This piece joins a robot's frame to the flange above it. Datum: its lower face (z = 0) and centre line, rear = +y.

- Below: a column with M6 threads at x = 0 and ±30, y = 114, and 5 mm pins at x = ±15; a post with M6 screws at (±12, −116). These screws go in from above.
- Above, at z = 93: a flange with a 249.8 mm spigot 3 mm deep, eight blind M5 threads on 294 mm (first at 22.5°), and a 5 mm pin at (0, 147) standing out 5 mm
- Two cover shells, front and rear, of 300 mm inside diameter wrap the lowest 14 mm; M4 screws at z = 7, at −154° and −4° for the front one, 7° and 195° for the rear
- A 190 mm round part rises and falls inside, never lower than z = 19; this piece is lowered over it at assembly
- 1.56 kN upward, mostly through the column
- End faces parallel, so that the spindle stays upright
- Room air; 150 a year

Load is no problem: 1.56 kN, 11 mm inside the tube's wall, bends about 100 mm of a 14 mm lip to 5 MPa. Access to the screws and parallel faces shape the piece.

It is turned from 6061, so that the bore and seating faces share an axis, and then drilled and milled. An inward lip, 14 mm thick with a 208 mm bore, takes the frame's screws with their heads inside the tube. It passes over the 190 mm part with 9 mm to spare all round.

The flange's threads are blind, so its eight screws must come from below, through a 310 × 17 mm ring at the top. The 300 mm lower rim lies under them; eight notches 10 mm wide let a straight driver past.

The 250 mm bore centres the flange. Of the column's two pin holes one is round and one a slot with 1 mm of travel, so the pins locate without fighting. The flange's pin also has a slot, as it only clocks.

The model, in FreeCAD:

```python
"""Neck."""

import math

import FreeCAD as App
import Part
from FreeCAD import Vector

PITCH = {3: 0.5, 4: 0.7, 5: 0.8, 6: 1, 8: 1.25, 10: 1.5, 16: 2, 32: 1.5}  # ISO metric; M32 is fine
CORE = {3: 2.5, 4: 3.3, 5: 4.2, 6: 5, 8: 6.8, 10: 8.5, 32: 30.5}  # tap drills
CLEAR = {3: 3.4, 4: 4.5, 5: 5.5, 6: 6.6, 8: 8.5}
EDGE = 0.5  # chamfer and lead-in
SLIP = {d: d + 0.02 for d in (3, 4, 5)}  # holes that slip over a dowel, by its diameter
DOWEL_SLOT = 1  # the travel of a dowel that only clocks


def polar(radius, angle):
    return radius * math.cos(math.radians(angle)), radius * math.sin(math.radians(angle))


BODY_D = 300
NECK_H = 93
NECK_D = 270
NECK_BORE = 250
RIM_T, RING_D, RING_T = 14, 310, 17
LIP_BORE = 208
NECK = [(LIP_BORE, 0), (BODY_D, 0), (BODY_D, RIM_T), (NECK_D, RIM_T), (NECK_D, NECK_H - RING_T), (RING_D, NECK_H - RING_T),
        (RING_D, NECK_H), (NECK_BORE, NECK_H), (NECK_BORE, RIM_T), (LIP_BORE, RIM_T)]
RING_CIRCLE = 294
RING_ANGLES = [22.5 + 45 * k for k in range(8)]
RING_SCREWS = [polar(RING_CIRCLE / 2, a) for a in RING_ANGLES]
RING_DOWEL, RIM_NOTCH_W = [(0, RING_CIRCLE / 2)], 10  # a straight driver reaches the ring's screws through notches in the rim
COVER_FRONT = -79  # the way the front shell faces
FRONT_SCREW, REAR_SCREW, COVER_SCREW_EDGE, COVER_THREAD = 75, 94, 7, 8.5  # degrees from each shell's middle; from its edge
COVER_SCREW_ANGLES = [COVER_FRONT - FRONT_SCREW, COVER_FRONT + FRONT_SCREW, COVER_FRONT + 180 - REAR_SCREW, COVER_FRONT + 180 + REAR_SCREW]
COLUMN_T = 20
COLUMN_BACK = 124
COLUMN_SCREWS = [(x, COLUMN_BACK - COLUMN_T / 2) for x in (-30, 0, 30)]
COLUMN_DOWELS = [(x, COLUMN_BACK - COLUMN_T / 2) for x in (-15, 15)]
POST_FRONT = -146
POST_HEAD_T = 38
POST_HEAD_SCREWS = [(x, POST_FRONT + POST_HEAD_T - 8) for x in (-12, 12)]
DOWEL_DEPTH = 7


def down(points, z):
    """Places of holes and screws that enter a face from above."""
    return [(Vector(x, y, z), Vector(0, 0, -1)) for x, y in points]


def radial(diameter, angles, z):
    return [(Vector(*polar(diameter / 2, a), z), Vector(*polar(-1, a), 0)) for a in angles]


def chamfered(profile):
    """A turned profile as radius, height, with its square outside corners broken wherever both faces are long enough."""
    points, out = [(d / 2, z) for d, z in profile], []
    for a, b, c in zip(points[-1:] + points, points, points[1:] + points[:1]):
        before, after = math.dist(a, b), math.dist(b, c)
        convex = (b[0] - a[0]) * (c[1] - b[1]) - (b[1] - a[1]) * (c[0] - b[0]) > 0
        square = (a[0] == b[0] or a[1] == b[1]) and (b[0] == c[0] or b[1] == c[1])
        if convex and square and b[0] > 0 and min(before, after) > 3.2 * EDGE:
            out += [tuple(q + (p - q) * EDGE / length for p, q in zip(end, b)) for end, length in ((a, before), (c, after))]
        else:
            out.append(b)
    return out


def section(profile):
    """The half section of a round piece, to be revolved."""
    points = [Vector(r, 0, z) for r, z in chamfered(profile)]
    return Part.Face(Part.makePolygon(points + points[:1]))


def drill(places, diameter, depth):
    """Cutters that start 1 mm outside the face they enter."""
    return [Part.makeCylinder(diameter / 2, depth + 1, point - direction, direction) for point, direction in places]


def tap_blind(places, size, depth):
    return drill(places, size, depth) + drill(places, CORE[size], depth + 3 * PITCH[size])


def slot(point, width, travel, z, depth, turned=0):
    """A cutter with round ends, from z down."""
    r, h = width / 2, travel / 2
    a, b, c, d = Vector(-h, -r, 0), Vector(h, -r, 0), Vector(h, r, 0), Vector(-h, r, 0)
    outline = [
        Part.LineSegment(a, b),
        Part.Arc(b, Vector(h + r, 0, 0), c),
        Part.LineSegment(c, d),
        Part.Arc(d, Vector(-h - r, 0, 0), a),
    ]
    cutter = Part.Face(Part.Wire([e.toShape() for e in outline])).extrude(Vector(0, 0, depth))
    cutter.Placement = App.Placement(Vector(point[0], point[1], z - depth), App.Rotation(Vector(0, 0, 1), turned))
    return cutter


def dowel_slot(points, z, depth, size=5, turned=0):
    return [slot(p, SLIP[size], DOWEL_SLOT, z, depth, turned) for p in points]


NECK_COVER_HOLES = radial(BODY_D, COVER_SCREW_ANGLES, RIM_T - COVER_SCREW_EDGE)


def rim_notches():
    return [slot(polar((RING_CIRCLE + RIM_NOTCH_W) / 2, a), RIM_NOTCH_W, RIM_NOTCH_W, RIM_T, RIM_T, a) for a in RING_ANGLES]


def ring_slot():
    return dowel_slot(RING_DOWEL, NECK_H, DOWEL_DEPTH, turned=90)


neck = section(NECK).revolve(Vector(0, 0, 0), Vector(0, 0, 1), 360)
neck = neck.cut(drill(down(RING_SCREWS, NECK_H), CLEAR[5], RING_T))
neck = neck.cut(ring_slot())
neck = neck.cut(rim_notches())
neck = neck.cut(drill(down(COLUMN_SCREWS + POST_HEAD_SCREWS, RIM_T), CLEAR[6], RIM_T))
neck = neck.cut(drill(down(COLUMN_DOWELS[:1], RIM_T), SLIP[5], RIM_T))
neck = neck.cut(dowel_slot(COLUMN_DOWELS[1:], RIM_T, RIM_T))
neck = neck.cut(tap_blind(NECK_COVER_HOLES, 4, COVER_THREAD))

result = neck.removeSplitter()
Part.show(result)
```
